Each motor controller on a drone sits inside a sheet-metal housing and gives its heat to this part on the outside, through a window of 52 by 28 mm. I assume a loss of 2.5% of 1.3 kW, or 32.5 W. The outside face is flat over 46.2 mm of height and 140 mm of length. From the window's centre, the controller's M3 screws come through at 32 mm along and 15 mm up and down. The rotor above blows air down past the housing at about 11 m/s. Rain falls on it. 1,200 pieces are needed a year.

Air comes from above, so the fins stand upright along it. A section that is constant from top to bottom can be extruded and sawn to 46 mm, which just fits the flat. 1,200 pieces use 55 m of profile a year. 6063 extrudes well into thin fins and conducts heat well.

Twelve fins, 1.2 mm thick at 8 mm pitch, reach 20 mm from the housing and span 89 mm. They give about 0.023 m² of surface. With 50 W/m²K in the downwash, 32.5 W warms it by 32.5 / (0.023 × 50) = 28 K; this is to be tested.

The base is 2.5 mm thick, too little for an M3 thread. In the two channels where the screws arrive it is 5 mm, as part of the profile, so only four holes are drilled and tapped afterwards. The open channels let rain run out below.

The part in CadQuery (millimetres):

```python
"""Heat sink."""

import cadquery as cq

SINK_H = 46
SINK_BASE = 2.5
SINK_LAND = 5
SINK_DEPTH = 20
FINS, FIN_T, FIN_PITCH = 12, 1.2, 8
SINK_SCREWS = [(x * 4 * FIN_PITCH, z * 15) for x in (-1, 1) for z in (-1, 1)]

base = cq.Workplane("XY").box(
    (FINS - 1) * FIN_PITCH + FIN_T, SINK_BASE, SINK_H, centered=(True, False, True)
)
fins = (
    cq.Workplane("XY")
    .center(0, SINK_DEPTH / 2)
    .rarray(FIN_PITCH, 1, FINS, 1)
    .rect(FIN_T, SINK_DEPTH)
    .extrude(SINK_H / 2, both=True)
)
lands = (
    cq.Workplane("XY")
    .pushPoints([(x, SINK_LAND / 2) for x in sorted({x for x, _ in SINK_SCREWS})])
    .rect(FIN_PITCH, SINK_LAND)
    .extrude(SINK_H / 2, both=True)
)

sink = (
    base.union(fins)
    .union(lands)
    .edges("|Z and (not <Y)")
    .fillet(0.5)
    .copyWorkplane(cq.Workplane("XZ"))
    .pushPoints(SINK_SCREWS)
    .hole(3, SINK_LAND)
)

result = sink
```
